Case of a wrist joint in a surgical robot arm; 300 a year. It holds gear and motor, and the next link plugs into its side. Heights run along the joint's axis from its output face; 0° points to the side opening.
- Gear: Ø68 ring, seats upward at 17; pilot Ø50; six M3 on Ø62, from 30°.
- Motor: Ø68, seats downward at 24; three M2.5 on Ø60, from 0°; top at 67.5.
- A Ø75 wear ring turns below, up to height 2.
- Side opening: axis at 45, face 49.65 out. It takes a Ø62 spigot, 8.5 long, with six radial M3 countersunk screws 4.4 behind the face, the first 30° from the top, and an M3 set screw at the top. A rubber band, 8.6 wide in a seat of 8.8, covers them, flush at Ø75.
- Cover: Ø77, on foam. Its plane crosses the axis at 72, rising 23° toward the opening.
- Wires pass from above the motor to the opening.
- 28 N·m twist, 16 N·m bending; wiped with disinfectant.

The case is a tee: a Ø77 barrel for gear and motor and a Ø75 branch for the next link, blended with an 8 mm radius. Such a hollow shape suits sand casting round a core, in A356.

Stress doesn't set the wall. 28 N·m in a Ø77/70 barrel gives 28,000 / 28,400 = 1 MPa, so I take 3.5 mm, which the casting can fill.

One inner ring, from 17 to 24, carries both gear and motor. Its Ø50 bore centres the gear, and it is tapped through for both sets of screws. The ring is cast 1.5 mm thick over on the motor's side, and the seat is then milled clean.

The branch is bored Ø62 and 9 deep, so the spigot's shoulder seats on the face before its end touches the floor. A step of 1.2 mm round the branch takes the rubber band. Behind the socket the bore narrows to Ø57, still wide enough for the wires and their plugs.

The barrel starts at 2.2, just clear of the wear ring.

The part in CadQuery (millimetres):

```python
"""Small housing."""

import math
import cadquery as cq

CLEAR = {2.5: 2.9, 3: 3.4, 4: 4.5, 5: 5.5, 6: 6.6, 8: 9}
SUNK_HEAD, SUNK_BY = 2.24, 0.25  # ISO 10642 head in diameters; how far it lies under a round face
SEAM_SLANT = 23
MOUTH_Z = 2.2
STOCK, CORE_ROUND = 1.5, 2  # left on the castings for machining; their inside corners

# J4 to J6, strain wave gear of size 14
# Heights run along the joint's axis from the output face to the lid; the branch points to +x.
barrel_d, branch_d, wall, blend = 77, 75, 3.5, 8
branch_z, branch_x, seam_rise, lid_rise, ways = 45, 49.65, 27, 56, 3
band_w, band_t, spigot_d, spigot_len, collar_bore, screw, ring_count = 8.8, 1.2, 62, 8.5, 57, 3, 6  # coupling
rim_d, web_t = 68, 7  # output
roller_w, gear_d, bolt_circle, gear_quarters, ring_t = 10, 50, 62, (1, 3), 7  # gear
can_d, can_screw, can_circle = 68, 2.5, 60  # motor can

pitch = 360 / ways
room_d = barrel_d - 2 * wall
seam_z, top_z = branch_z + seam_rise, branch_z + lid_rise
groove_d, socket_depth = branch_d - 2 * band_t, spigot_len + 0.5
mouth_d = rim_d + 1
ring_z = web_t + roller_w
can_z = ring_z + ring_t

BIG = 300  # larger than the part


def polar(r, angle):
    return r * math.cos(math.radians(angle)), r * math.sin(math.radians(angle))


def circle_of(d, count, first=0):
    return [polar(d / 2, first + 360 * k / count) for k in range(count)]


def across_branch(x):
    return cq.Workplane(cq.Plane(origin=(x, 0, branch_z), xDir=(0, 0, 1), normal=(1, 0, 0)))


def seam():
    c, s = polar(1, SEAM_SLANT)
    return cq.Workplane(cq.Plane(origin=(0, 0, seam_z), xDir=(c, 0, s), normal=(-s, 0, c)))


def tee():
    """Barrel and branch, blended, and longer than the housing at all three ends."""
    barrel = cq.Workplane("XY", origin=(0, 0, -20)).circle(barrel_d / 2).extrude(top_z + 40)
    branch = across_branch(0).circle(branch_d / 2).extrude(branch_x + 20)
    return (
        barrel.union(branch)
        .edges()
        .filter(lambda e: e.geomType() not in ("LINE", "CIRCLE"))
        .fillet(blend)
    )


def cored_room(reach=20):
    """The motor's room and the cable way to the branch, as they are cast"""
    floor, collar = can_z + STOCK, branch_x - socket_depth - 3
    return (
        across_branch(0).circle(branch_d / 2 - wall).extrude(collar)
        .union(across_branch(0).circle(collar_bore / 2).extrude(branch_x + reach))
        .union(cq.Workplane("XY").circle(room_d / 2).extrude(top_z + reach))
        .cut(cq.Workplane("XY", origin=(0, 0, floor)).rect(BIG, BIG).extrude(-100))
        .edges("<Z")
        .fillet(CORE_ROUND)
    )


piece = (
    tee()
    .cut(cq.Workplane("XY", origin=(0, 0, MOUTH_Z)).rect(BIG, BIG).extrude(-100))
    .cut(seam().rect(BIG, BIG).extrude(200))
    .cut(across_branch(branch_x).rect(BIG, BIG).extrude(100))
    .cut(cored_room())
)

# room for the output bearing, pilot of the gear, seat of the motor can
mouth, pilot = mouth_d / 2, gear_d / 2
bore = (
    cq.Workplane("XZ")
    .polyline([
        (0, 0),
        (mouth + 0.5, 0),
        (mouth + 0.5, MOUTH_Z),
        (mouth, MOUTH_Z + 0.5),
        (mouth, ring_z),
        (pilot + 0.5, ring_z),
        (pilot, ring_z + 0.5),
        (pilot, can_z),
        (can_d / 2 + 0.5, can_z),
        (can_d / 2 + 0.5, can_z + STOCK + 1),
        (0, can_z + STOCK + 1),
    ])
    .close()
    .revolve(360, (0, 0, 0), (0, 1, 0))
)
piece = piece.cut(bore)

# The socket's bore with its lead-in, and the seat of the flat ring.
socket = (
    cq.Workplane("XZ", origin=(branch_x, 0, branch_z))
    .polyline([
        (-socket_depth, 0),
        (-socket_depth, spigot_d / 2),
        (-0.5, spigot_d / 2),
        (0.5, spigot_d / 2 + 1),
        (0.5, 0),
    ])
    .close()
    .revolve(360, (0, 0, 0), (1, 0, 0))
)
seat = (
    across_branch(branch_x - band_w)
    .circle(branch_d / 2 + 10)
    .circle(groove_d / 2)
    .extrude(band_w + 0.5)
)
piece = piece.cut(socket).cut(seat)

# gear screws and can screws
gear_circle = [p for q in gear_quarters for p in circle_of(bolt_circle, ways, q * pitch / 4)]
for points, d in ((gear_circle, screw), (circle_of(can_circle, ways), can_screw)):
    piece = piece.cut(
        cq.Workplane("XY", origin=(0, 0, ring_z - 0.3))
        .pushPoints(points)
        .circle(d / 2)
        .extrude(ring_t + 0.6)
    )

# coupling screws, through the wall of the socket
depth = (groove_d - spigot_d) / 2 + 0.3
top_of_groove = (branch_x - band_w / 2, 0, branch_z + groove_d / 2)
clear, sink = CLEAR[screw], SUNK_HEAD * screw + 2 * SUNK_BY
coupling_screw = (
    cq.Workplane("XZ", origin=top_of_groove)
    .polyline([
        (0, 0.3),
        (sink / 2 + 0.3, 0.3),
        (clear / 2, (clear - sink) / 2),
        (clear / 2, -depth - 0.3),
        (0, -depth - 0.3),
    ])
    .close()
    .revolve(360, (0, 0, 0), (0, 1, 0))
)
for k in range(ring_count):
    angle = (180 + 360 * k) / ring_count
    piece = piece.cut(coupling_screw.rotate((0, 0, branch_z), (1, 0, branch_z), angle))

# alignment screw
piece = piece.cut(
    cq.Workplane("XY", origin=top_of_groove)
    .workplane(offset=0.3)
    .circle(3 / 2)
    .extrude(-depth - 0.6)
)

result = piece
```
